- Holds a mixer's removable cup, and orbits at 2.25 mm radius, up to 50 times a second, without spinning. Low mass matters.
- Datum: bearing axis, z = 0 at the lower bearing's underside; mm.
- Two ball bearings 6 x 15 x 5, from z 0 to z 10. The outer rings must not creep. A circlip above them needs a free circle of 13; the pin ends at z 12.4.
- Cup: rests at z 18.5. Socket 19.5 across, 8 deep, with a flat 8.95 from the axis and a bead at z 13.5. A 15 mm spigot enters 3 deep from above.
- Sealing boot: round bead 2.5 thick, on a circle of radius 12.8 at z 8.
- Tether: eye with a 3.8 bore, 26 from the axis towards -y, from z -10 to z -4.
- Counterweight turns just below z -1.5.
- Loads: 30 N push or pull on the cup.
- 8,000 a year.

Low mass and several grooves and fits suit an injection moulding. PBT with 30% glass keeps the bearing seat stiff.

Both bearings share one seat, bored to 14.95 mm in a single pass after moulding. That keeps them in line and gives 0.05 mm of squeeze on the outer rings. A shoulder with a 13.4 mm opening stops the upper ring and still lets the circlip through from above.

The post is 20 mm across with a flat at 9.2 mm, so the cup's socket is stretched and can't turn. A shallow round groove takes its bead. The post's bore opens to about 15.1 mm for the spigot.

A collar 24.5 mm across carries the boot's groove. Collar and grooves are undercuts, so two side slides form them.

The arm is 2.5 mm thick and ends in a pin that tapers from 4.2 to 4.0 mm, for draft; the tether's eye grips it. The arm stays above the counterweight, and only the pin reaches down.

The model, in FreeCAD:

```python
"""Carrier."""

import math

import FreeCAD as App
import Part
from FreeCAD import Vector

TOP = 107
DRAFT, ROOT_R = 1, 0.8  # for moulds and dies
MOTOR_FACE = 77
HUB_LIFT = 6
HUB_H = 11
SHOULDER_H = 1
BEARING_D = 15
BEARING_W = 5
ABUTMENT_D = 13.4
ABUTMENT_H = 1.5
SEAT_D, CORED_SEAT_D = 14.95, 14.3  # one seat for both bearings, bored in one pass
CARRIER_D, CARRIER_H, CARRIER_FLAT, BARREL_D, BARREL_H, ARM_L, ARM_T = 20, 18.5, 9.2, 21.6, 10, 26, 2.5
SNAP_R, SNAP_DOWN, GROOVE_R = 9.5, 5, 1.25  # round groove in the post, for the cup's bead
COLLAR_D, COLLAR_H = 24.5, 5  # at the top of the barrel, grooved for the boot's bead
BOOT_BEAD_AT = (12.8, -4)
LINK_EYE = 8
LINK_PIN = 4
LINK_PIN_L = 10
HUB_Z = MOTOR_FACE + HUB_LIFT
PIN_FROM = HUB_H + SHOULDER_H
CARRIER_Z = HUB_Z + PIN_FROM


def taper(d, low, high, angle=DRAFT):
    """A round post or core, d across at its top, that widens downward by its draft."""
    h = high - low
    return Part.makeCone(d / 2 + h * math.tan(math.radians(angle)), d / 2, h, Vector(0, 0, low))


def arm_outline(r, z):
    """The arm's outline at height z, from the barrel's axis to its round end."""
    a, b = Vector(-r, -ARM_L, z), Vector(r, -ARM_L, z)
    c, d = Vector(r, 0, z), Vector(-r, 0, z)
    return Part.Wire([
        Part.Arc(a, Vector(0, -ARM_L - r, z), b).toShape(),
        Part.makeLine(b, c),
        Part.makeLine(c, d),
        Part.makeLine(d, a),
    ])


bored = True

# post, with its flat
post = taper(CARRIER_D, BARREL_H, CARRIER_H, 0.6)
flat_low = CARRIER_FLAT + (CARRIER_H - BARREL_H) * math.tan(math.radians(0.6))
y = -CARRIER_D / 2
flat = Part.Face(Part.makePolygon([
    Vector(CARRIER_FLAT, y, CARRIER_H),
    Vector(flat_low, y, BARREL_H),
    Vector(CARRIER_FLAT + 3, y, BARREL_H),
    Vector(CARRIER_FLAT + 3, y, CARRIER_H),
    Vector(CARRIER_FLAT, y, CARRIER_H),
])).extrude(Vector(0, CARRIER_D, 0))
post = post.cut(flat)
post = post.makeChamfer(0.5, [e for e in post.Edges if e.BoundBox.ZMin > CARRIER_H - 0.01])

# arm and link pin
arm_r = LINK_EYE / 2 + 1
arm = Part.makeLoft([
    arm_outline(arm_r, 0),
    arm_outline(arm_r - ARM_T * math.tan(math.radians(DRAFT)), ARM_T),
], True, True)
pin = taper(LINK_PIN + 0.2, -LINK_PIN_L, 0, -0.6).translated(Vector(0, -ARM_L, 0))
pin = pin.makeChamfer(0.5, [e for e in pin.Edges if e.BoundBox.ZMax < -LINK_PIN_L + 0.01])

carrier = taper(BARREL_D, 0, BARREL_H).multiFuse([
    taper(COLLAR_D, BARREL_H - COLLAR_H, BARREL_H),
    post,
    arm,
    pin,
]).removeSplitter()
pin_root = Vector(0, -ARM_L, 0)
carrier = carrier.makeFillet(ROOT_R, [e for e in carrier.Edges if e.CenterOfMass.distanceToPoint(pin_root) < 0.01])

for r, z in (SNAP_R + GROOVE_R, CARRIER_H - SNAP_DOWN), (BOOT_BEAD_AT[0], TOP + BOOT_BEAD_AT[1] - CARRIER_Z):  # for the beads of cup and boot
    carrier = carrier.cut(Part.makeTorus(r, GROOVE_R, Vector(0, 0, z)))

carrier = carrier.cut(Part.makeCylinder(ABUTMENT_D / 2, CARRIER_H))
carrier = carrier.cut(taper(CORED_SEAT_D, 0, 2 * BEARING_W, 0.6))
carrier = carrier.cut(Part.makeCone(SEAT_D / 2 + 0.3, SEAT_D / 2 - 0.3, 1.2))
if bored:
    carrier = carrier.cut(Part.makeCylinder(SEAT_D / 2, 2 * BEARING_W))  # two bearings 696, face to face
top_r = BEARING_D / 2 + 0.05
carrier = carrier.cut(Part.makeCone(
    top_r,
    top_r + CARRIER_H * math.tan(math.radians(DRAFT / 2)),
    CARRIER_H,
    Vector(0, 0, 2 * BEARING_W + ABUTMENT_H),
))

result = carrier.removeSplitter()
Part.show(result)
```
